Four of these hold a round shell concentric with the motor inside it, and leave the space between them free for cooling air.

- The motor's sleeve is 84 mm outside and 1 mm thick, with the stator's iron directly beneath.
- It has four slots, 6.2 mm long and 1.7 mm wide, at 45° to the horizontal and vertical. Their centres lie 18.25 mm behind the rear face of a guard ring, which rests against the ribs.
- The shell's bore is 99 mm. It slides on from the rear and must not snag.
- A fan begins 73 mm behind the ring.
- The machine is lifted by its shell, so one rib may take the whole 27 N.
- The sleeve is painted after welding, and reaches about 100 °C in service.
- Yearly number: 12,000.

A flat strip on edge blocks the least air. I cut it from 1.5 mm sheet steel by laser, with no bends, and tack it to the sleeve.

The gap is (99 - 84) / 2 = 7.5 mm, and the rib is 7.3 mm high to leave room for paint. With about 0.05 mm on the rib and as much in the shell, a 7.5 mm rib would overlap the shell by 0.1 mm, and the shell would scrape or jam. The 7.3 mm rib leaves 0.1 mm at each rib after painting, and the shell still sits within 0.15 mm of centre. The length is 49 mm, which supports the shell over about half its length and stops 24 mm short of the fan. The front end is square at its foot and gives the guard ring its stop. At 27 N over the 43 mm between the cut corners, the contact load is trivial.

A tab 6 mm long drops into the sleeve's slot and places the rib before welding, so no fixture has to measure it. The tab is 0.8 mm high in a 1 mm wall, so it can't touch the iron and hold the rib off. Both outer corners are cut back 3 mm; the rear one leads the shell's edge on.

The part in FreeCAD (millimetres):

```python
"""Rib.

X points outward from the sleeve's surface, and Y forward from the rib's rear end.
The guard ring's rear face is at Y = 49.
RING_Z and RIB_Z are places along the motor, from its front face.
"""

import FreeCAD as App
import Part
from FreeCAD import Vector

SHEET = 1
STACK = 30.5
MOTOR_D = 84
SKIRT = 27
MOTOR_L = 2 * SKIRT + STACK
SHELL_D = 101
RING_Z = -24
RING_T = 1.5
RIB_Z = -73
RIB_PLAY = 0.2  # room for paint on the rib and in the shell
RIB_H = (SHELL_D - MOTOR_D) / 2 - SHEET - RIB_PLAY
RIB_LEAD = 3
TAB_L = 6
TAB_H = 0.8

rib_l = RING_Z - RIB_Z
tab_y = -MOTOR_L / 2 - RIB_Z

outline = Part.makePolygon([
    Vector(0, 0, 0),
    Vector(RIB_H - RIB_LEAD, 0, 0),
    Vector(RIB_H, RIB_LEAD, 0),
    Vector(RIB_H, rib_l - RIB_LEAD, 0),
    Vector(RIB_H - RIB_LEAD, rib_l, 0),
    Vector(0, rib_l, 0),
    Vector(0, tab_y + TAB_L / 2, 0),
    Vector(-TAB_H, tab_y + TAB_L / 2, 0),
    Vector(-TAB_H, tab_y - TAB_L / 2, 0),
    Vector(0, tab_y - TAB_L / 2, 0),
    Vector(0, 0, 0),
])
rib = Part.Face(outline).extrude(Vector(0, 0, RING_T))

result = rib
Part.show(result)
```
